- Carries motor, gears and sensor of a steering servo. Origin: middle of the case's base, z up; mm.
- Cover below z 4.2, top shell above 23.3; outline 20.1x40.8. The top shell has two keys, 1.2 wide, at y 4.75, from x ±7.3 outward. Four 2 mm screws pass at (±7.7, ±18.05).
- At y -10: motor 17x19, face at z 22, nose 5x1, two M1.6 screws at x ±5.5, pinion 3.5 across up to 25.8. Above it, a fixed 2 mm pin from 26.9, inside a turning hub of 7.6 bore, hollow from 25.95 to 29.6; the foot of the hub's pinion, 4.4 across, turns round the pin from 29.35 up.
- At y -0.7: pin bush 3.5x1.8, top 24.4; a 16.2 wheel at 24.45-25.45 meshes with the motor's pinion.
- At y 10.3: bearing 5x9x2.5 from 21.5; potentiometer below, face 20.4, pilot 5, body 9.4 wide, screws 1.7x5 at x ±6.5, from below through ears whose upper face is at 15.5.
- Board: 17.2 wide, top 9.4; it must not rise. The cover supports it at y 0.8 and 14.4.
- Lead boot: 6x3.2 opening at z 4.2, +y end.
- Side loads: bearing 136 N, middle pin 100 N, far pin 20 N.
- Axes of the bearing's, far pin's and motor's seats: within 0.07 of their true places, measured from the middle pin's seat.
- 50,000 yearly.

Everything here hangs on axes that must keep their distance, so one stiff moulding in PA6-GF30 holds them all. A deck, 1.5 thick with its top at 24.2, closes the upper end of a 1.2 mm wall. The room below is cored from underneath, the bearing and bush seats from above.

The far pin has to stand over the turning motor pinion. A hood carries it, on a C-shaped leg 7.0 across, which leaves 0.3 a side inside the hub. The leg is open toward the wheel. The hood is 4.7 across at its underside, where the motor's bore, 5.02 at the nose, is still 4.92, so a core pin from below forms the hood's underside and no slide is needed.

That bore also pilots the motor's nose. The bearing presses into an 8.95 seat, and a hole in the seat's floor pilots the potentiometer on the same axis. A wall, 1.15 thick at the deck, curves round the motor on the board's side, and ledges stop the board from above. Spigots at both seams locate the other shells; the upper one is notched for two keys.

The part in CadQuery (millimetres):

```python
"""Middle shell."""

import math
import cadquery as cq

GEAR_MODULE, PINION_TEETH, WHEEL_TEETH = 0.3, 9, 53
LAST_CENTRES = 11.0
OUTPUT_Y = 10.3
MIDDLE_Y = OUTPUT_Y - LAST_CENTRES
MOTOR_Y = MIDDLE_Y - GEAR_MODULE * (WHEEL_TEETH + PINION_TEETH) / 2  # the far pin stands over the motor
CASE_W = 20.1
CASE_L = 40.8
CORNER_R = 1.4
WALL = 1.2
RIB_T = 0.85
DRAFT = 0.5
INSIDE_R = 0.5
SEAM_BREAK = 0.15
LOWER_SEAM, LOWER_LAP, UPPER_SEAM, UPPER_LAP = 4.2, 0.7, 23.3, 0.9
LOWER_LIP, UPPER_LIP = 0.5, 0.8  # outer wall left at each lap
LOWER_LAP_PLAY, UPPER_LAP_PLAY = (0.1, 0.15), (0.05, 0.2)  # at each side and at each end
KEY_X, KEY_Y, KEY_W = 7.3, 4.75, 1.2  # two keys beside the last mesh locate the top shell lengthwise
DECK_Z, DECK_T = UPPER_SEAM + UPPER_LAP, 1.5
SCREW_X = 7.7
SCREW_Y = 18.05
SCREW_HOLE_D = 2.2
COLUMN_R = 2.05
PILOT = 0.85  # of a thread-forming screw's diameter, in glass-filled nylon
FIRST_Z = 24.45
FLOAT = 0.05
PLAY = 0.05
PILOT_PLAY = 0.02
NYLON_PRESS = 0.05
PIN_GRIP = 0.02
EDGE, RELIEF, LEAD_IN = 0.1, 0.2, 0.3
HOOD_TOP, HOOD_D, HOOD_LEG_D, HOOD_CEILING, HOOD_LEG_TOP, HOOD_LEG_REACH = 29.3, 4.7, 7.0, 26.1, 27.3, 0.8
PIN_D = 2.0
FAR_PIN_Z = 26.9
BUSH_L = 1.8
BUSH_SEAT_D = 3.47
BUSH_BOSS_D = 5.5
LOWER_BEARING = (5, 9, 2.5)
LOWER_BEARING_Z = 21.5
RING_T, BEARING_FLOOR_T = 0.45, 1.1
MOTOR_Z = 22.0
NOSE_D = 5.0
NOSE_L = 1.0
MOTOR_SCREW_X = 5.5
MOTOR_SCREW_D = 1.6
MOTOR_PILOT_D = NOSE_D + PILOT_PLAY
CRADLE_R, CRADLE_T, CRADLE_LEG, RIB_DRAFT = 8.6, 1.15, 6.0, 0.6
POT_Z = LOWER_BEARING_Z - BEARING_FLOOR_T
POT_W = 9.4
POT_H = 5.5
POT_PILOT_D = 5.0
POT_EAR_T = 0.6
POT_SCREW_X = 6.5
POT_SCREW_D = 1.7
POT_SCREW_L = 5
BOARD_Z = 8.4
BOARD_T = 1.0
LEDGE_X = 7.7
LEDGE_YS = (0.8, 14.4)
NOTCH_W = 6.0
NOTCH_H = 3.2

bottom, under_deck = LOWER_SEAM - LOWER_LAP, DECK_Z - DECK_T
seat_r = (LOWER_BEARING[1] - NYLON_PRESS) / 2


def lean(height):
    """What the draft takes off a side over this height."""
    return height * math.tan(math.radians(DRAFT))


def level(z, y=0):
    """A level workplane at height z, centred at y."""
    return cq.Workplane("XY", origin=(0, y, z))


def case_outline(z, inset=0.0, play=(0, 0)):
    """The case's outline at height z, set in by inset, and further by the play at its sides and ends."""
    inset += lean(abs(z - LOWER_SEAM))
    return (
        cq.Sketch()
        .rect(CASE_W - 2 * (inset + play[0]), CASE_L - 2 * (inset + play[1]))
        .vertices()
        .fillet(max(CORNER_R - inset, 0.4))
        .reset()
    )


def clear_columns(outline, radius):
    """The outline without its corners, to this radius round the case screws."""
    reach = 3
    block = cq.Sketch().rect(2 * (radius + reach), 2 * (radius + reach)).vertices().fillet(radius).reset()
    return (
        outline.rarray(2 * (SCREW_X + reach), 2 * (SCREW_Y + reach), 2, 2)
        .face(block, mode="s")
        .reset()
    )


def cradle_outline(plane, inset):
    """The wall of the motor pocket, drawn on a workplane and set in by inset."""
    outer, inner = CRADLE_R + CRADLE_T - inset, CRADLE_R + inset
    side = (CASE_W - WALL) / 2 - inset
    front, back = CRADLE_LEG + inset, CRADLE_LEG + CRADLE_T - inset
    inner_x = math.sqrt(inner**2 - front**2)
    outer_x = math.sqrt(outer**2 - back**2)
    return (
        plane.moveTo(inner_x, front)
        .lineTo(side, front)
        .lineTo(side, back)
        .lineTo(outer_x, back)
        .threePointArc((0, outer), (-outer_x, back))
        .lineTo(-side, back)
        .lineTo(-side, front)
        .lineTo(-inner_x, front)
        .threePointArc((0, inner), (inner_x, front))
        .close()
    )


def side_ribs(y, z, inner_x, width):
    """Two ribs from inner_x out into the side walls, which widen from height z up to the deck."""
    height = under_deck - z
    length = (CASE_W - WALL) / 2 - inner_x
    rib = (
        cq.Workplane("XY", origin=(inner_x + length / 2, y, z))
        .rect(length, width)
        .workplane(offset=height)
        .rect(length + 2 * lean(height), width + 2 * lean(height))
        .loft(ruled=True)
    )
    return rib.mirror("YZ", union=True)


def turned(y, points, x=0):
    """A round body about the upright axis at x, y, from its radii and heights."""
    return cq.Workplane("XZ", origin=(x, y, 0)).polyline(points).close().revolve(360, (0, 0, 0), (0, 1, 0))


shell = (
    level(LOWER_SEAM)
    .placeSketch(case_outline(LOWER_SEAM))
    .extrude(UPPER_SEAM - LOWER_SEAM, taper=DRAFT)
    .faces(">Z")
    .edges()
    .chamfer(SEAM_BREAK)
)

# a spigot with a lead-in at each seam; the upper one is notched for the keys
lower_spigot = (
    level(LOWER_SEAM)
    .placeSketch(case_outline(LOWER_SEAM, LOWER_LIP, LOWER_LAP_PLAY))
    .extrude(-LOWER_LAP)
    .faces("<Z")
    .edges()
    .chamfer(RELIEF)
)
notch_x = KEY_X - RELIEF + WALL
upper_outline = (
    clear_columns(case_outline(UPPER_SEAM, UPPER_LIP, UPPER_LAP_PLAY), COLUMN_R + UPPER_LAP_PLAY[1])
    .push([(-notch_x, KEY_Y), (notch_x, KEY_Y)])
    .rect(2 * WALL, KEY_W + 2 * PILOT_PLAY, mode="s")
    .reset()
)
upper_spigot = (
    level(UPPER_SEAM)
    .placeSketch(upper_outline)
    .extrude(UPPER_LAP)
    .faces(">Z")
    .edges()
    .chamfer(LEAD_IN)
)
shell = shell.union(lower_spigot).union(upper_spigot)

# the inside, between the four screw columns
room = (
    level(bottom)
    .placeSketch(clear_columns(case_outline(bottom, WALL), COLUMN_R))
    .extrude(under_deck - bottom, taper=DRAFT)
    .faces(">Z")
    .edges()
    .fillet(INSIDE_R)
)
shell = shell.cut(room)

# wall of the motor pocket, and the ledges of the board
cradle_h = under_deck - BOARD_Z
cradle = cradle_outline(level(under_deck, MOTOR_Y), 0)
cradle = cradle_outline(
    cradle.workplane(offset=-cradle_h), cradle_h * math.tan(math.radians(RIB_DRAFT))
).loft(ruled=True)
shell = shell.union(cradle)
for y in LEDGE_YS:
    shell = shell.union(side_ribs(y, BOARD_Z + BOARD_T, LEDGE_X, RIB_T))

# pad that the motor is drawn against, and the boss of the middle bush
pad_t = under_deck - MOTOR_Z
bush_top = FIRST_Z - FLOAT
shell = (
    shell.union(level(MOTOR_Z, MOTOR_Y).slot2D(2 * MOTOR_SCREW_X + 2 * COLUMN_R, 2 * COLUMN_R).extrude(pad_t))
    .union(level(MOTOR_Z, MOTOR_Y).circle(HOOD_LEG_D / 2 + LEAD_IN).extrude(pad_t))
    .union(level(MOTOR_Z, MIDDLE_Y).circle(BUSH_BOSS_D / 2).extrude(bush_top - MOTOR_Z))
    .cut(
        turned(
            MIDDLE_Y,
            [
                (0, bush_top - BUSH_L),
                (BUSH_SEAT_D / 2, bush_top - BUSH_L),
                (BUSH_SEAT_D / 2, bush_top - RELIEF),
                (BUSH_SEAT_D / 2 + RELIEF, bush_top),
                (0, bush_top),
            ],
        )
    )
)

# hood over the motor pinion: open toward the first wheel, it carries the far pin
leg_x = math.sqrt((HOOD_LEG_D / 2) ** 2 - HOOD_LEG_REACH**2)
hood_leg = (
    level(DECK_Z, MOTOR_Y)
    .moveTo(-leg_x, HOOD_LEG_REACH)
    .threePointArc((0, -HOOD_LEG_D / 2), (leg_x, HOOD_LEG_REACH))
    .close()
    .extrude(HOOD_LEG_TOP - DECK_Z, taper=DRAFT)
)
hood = turned(
    MOTOR_Y,
    [(0, HOOD_CEILING), (HOOD_D / 2, HOOD_CEILING), (HOOD_D / 2 - PLAY, HOOD_TOP), (0, HOOD_TOP)],
)
pin_r = (PIN_D - PIN_GRIP) / 2
far_pin = turned(
    MOTOR_Y,
    [
        (0, FAR_PIN_Z),
        (pin_r, FAR_PIN_Z),
        (pin_r, HOOD_TOP - RELIEF - PIN_GRIP / 2),
        (PIN_D / 2 + RELIEF, HOOD_TOP),
        (0, HOOD_TOP),
    ],
)
shell = shell.union(hood_leg).union(hood).cut(far_pin)

# pilot of the motor's nose, which fixes the first mesh, and the holes of its screws
motor_pilot = turned(
    MOTOR_Y,
    [
        (0, MOTOR_Z),
        (MOTOR_PILOT_D / 2 + LEAD_IN, MOTOR_Z),
        (MOTOR_PILOT_D / 2, MOTOR_Z + LEAD_IN),
        (MOTOR_PILOT_D / 2, MOTOR_Z + NOSE_L),
        (MOTOR_PILOT_D / 2 - PLAY, HOOD_CEILING),
        (0, HOOD_CEILING),
    ],
)
motor_screws = (
    level(MOTOR_Z, MOTOR_Y)
    .pushPoints([(-MOTOR_SCREW_X, 0), (MOTOR_SCREW_X, 0)])
    .circle(MOTOR_SCREW_D / 2 + EDGE)
    .extrude(DECK_Z - MOTOR_Z)
)
shell = shell.cut(motor_pilot).cut(motor_screws)

# cup of the lower bearing, whose floor pilots the potentiometer on the same axis
cup = turned(
    OUTPUT_Y,
    [(0, POT_Z), (seat_r + WALL, POT_Z), (seat_r + WALL + PLAY, under_deck), (0, under_deck)],
)
pot_pilot_r = (POT_PILOT_D + PILOT_PLAY) / 2
ring_r = LOWER_BEARING[1] / 2 - 2 * RING_T
cup_bore = turned(
    OUTPUT_Y,
    [
        (0, POT_Z),
        (POT_PILOT_D / 2 + RELIEF, POT_Z),
        (pot_pilot_r, POT_Z + RELIEF - PILOT_PLAY / 2),
        (pot_pilot_r, LOWER_BEARING_Z - RELIEF),
        (ring_r, LOWER_BEARING_Z - RELIEF),
        (ring_r, LOWER_BEARING_Z),
        (seat_r, LOWER_BEARING_Z),
        (seat_r, DECK_Z - LEAD_IN),
        (seat_r + LEAD_IN, DECK_Z),
        (0, DECK_Z),
    ],
)
shell = shell.union(cup).cut(cup_bore)

# bosses of the potentiometer's screws
ear_z = POT_Z - POT_H + POT_EAR_T
pot_screws = (
    level(ear_z, OUTPUT_Y)
    .pushPoints([(-POT_SCREW_X, 0), (POT_SCREW_X, 0)])
    .circle(PILOT * POT_SCREW_D / 2)
    .extrude(POT_SCREW_L)
)
shell = shell.union(side_ribs(OUTPUT_Y, ear_z, (POT_W + LEAD_IN) / 2, 2 * POT_SCREW_D)).cut(pot_screws)

# holes of the case screws, and the upper half of the boot's notch
case_screws = (
    turned(
        SCREW_Y,
        [
            (0, bottom),
            (SCREW_HOLE_D / 2 + EDGE, bottom),
            (SCREW_HOLE_D / 2, (bottom + UPPER_SEAM) / 2),
            (SCREW_HOLE_D / 2 + EDGE, UPPER_SEAM),
            (0, UPPER_SEAM),
        ],
        x=SCREW_X,
    )
    .mirror("YZ", union=True)
    .mirror("XZ", union=True)
)
notch = level(LOWER_SEAM, CASE_L / 2).box(NOTCH_W, 3 * WALL, NOTCH_H)
shell = shell.cut(case_screws).cut(notch)

result = shell
```
